The cell of a toy quadcopter is loaded from below. This door closes its bay, shields the soft pouch and opens by hand, rearward. Lengths run rearward from the hull's front stop; heights are below the belly.

- Bay: 26 mm wide, from 0.7 to 52.3 mm.
- Rails: 30.8 mm apart. Lips 1.5 mm wide stand inward on each, upper faces 1.1 mm down, at 2.7 to 11.7, 19.7 to 28.7 and 36.7 to 51.7 mm.
- Catch: a hole in the 0.7 mm belly, 13 mm wide, from 53.1 to 57.3 mm. The belly ends at 59.1 mm.
- Load: a 14 g cell, pressed down by foam, in a 1 m drop at 0 °C.
- The door must slide on over the pressed cell. The foam lies over the cell's front part only, from 4.7 to 14.7 mm, so that the rear end, which the door meets first, can lie deeper in the bay.
- Ground is 20.5 mm below the belly.
- Yearly need: 100,000.

A closed panel shields the pouch. It is 30.4 mm wide and 0.8 mm thick, with 0.15 mm of play above and below and 0.2 mm at each side. The front edge is bevelled, so that it rides over the cell and into the lips.

The latch is part of the door. A tongue 22 mm wide and 1.3 mm thick runs 17.5 mm back from its root, ending 3 mm past the belly where a finger can draw it down. A 12 mm wide barb stands in the belly's hole and blocks the rearward slide.

With a rigid root, freeing the barb by 1.35 mm would take 7.5 N and strain the root 1.5%, well within what polypropylene bears. The root is a bar, 8 mm long and 2.4 mm thick, in a thin panel that twists too, so the real force will be lower. It remains to be measured. The bar also gives the thumb something to push on.

The model, in FreeCAD:

```python
"""Battery door. Closed, to shield the pouch. Slides out to the rear once the tip of its latch, which stands past the belly, is drawn down.

y runs rearward, with the hull's front stop at y = -9.7; z runs up from the ground, with the belly at z = 20.5."""

import FreeCAD as App
import Part
from FreeCAD import Vector

BELLY = 20.5
PLAY = 0.2
DOOR_W, DOOR_Y, DOOR_T, DOOR_PLAY = 30.4, (-9.7, 44), 0.8, 0.15
DOOR_Z = (BELLY - DOOR_PLAY - DOOR_T, BELLY - DOOR_PLAY)
RAIL_X = DOOR_W / 2 + PLAY
RAIL_LIP = 1.5
LATCH_W, LATCH_T, LATCH_Y, LATCH_CATCH = 22, 1.3, (35, 52.5), 47.6
LATCH_BARB = 1.5
BARB_W = 12
LATCH_SPARE = 0.3
LATCH_BAR = (8, 2.4)  # length and thickness of the bar that the latch roots in, and that the thumb pushes on


def prism(points, width):
    """A profile of (y, z) points, extruded along x to a width centred on x = 0."""
    corners = [Vector(-width / 2, y, z) for y, z in points]
    return Part.Face(Part.makePolygon(corners + corners[:1])).extrude(Vector(width, 0, 0))


def rounded_plate(width, y0, y1, z0, z1, radius):
    """A plate centred on x = 0, with its upright edges rounded."""
    plate = Part.makeBox(width, y1 - y0, z1 - z0, Vector(-width / 2, y0, z0))
    return plate.makeFillet(radius, [e for e in plate.Edges if e.BoundBox.ZLength > (z1 - z0) / 2])


(bottom, top), (front, rear), (root, tip) = DOOR_Z, DOOR_Y, LATCH_Y

# the front edge is bevelled, to ride over the cell and into the lips
door = prism([(front, bottom + 0.1), (front + 0.5, bottom), (rear, bottom), (rear, top), (front + 2, top), (front, top - 0.3)], DOOR_W)
door = door.cut(Part.makeBox(LATCH_W + 2, rear, DOOR_T, Vector(-(LATCH_W + 2) / 2, root, bottom)))

latch = rounded_plate(LATCH_W, root - 3, tip, top - LATCH_T, top, 2)
bar = rounded_plate(2 * (RAIL_X - RAIL_LIP - PLAY), root - LATCH_BAR[0], root, top - LATCH_BAR[1], top, 1)

# the barb, with its lead-in toward the nose
catch = LATCH_CATCH - LATCH_SPARE
barb = prism([(catch - 3.4, top), (catch, top), (catch, BELLY + LATCH_BARB), (catch - 0.7, BELLY + LATCH_BARB)], BARB_W)

result = door.multiFuse([latch, bar, barb]).removeSplitter()
Part.show(result)
```
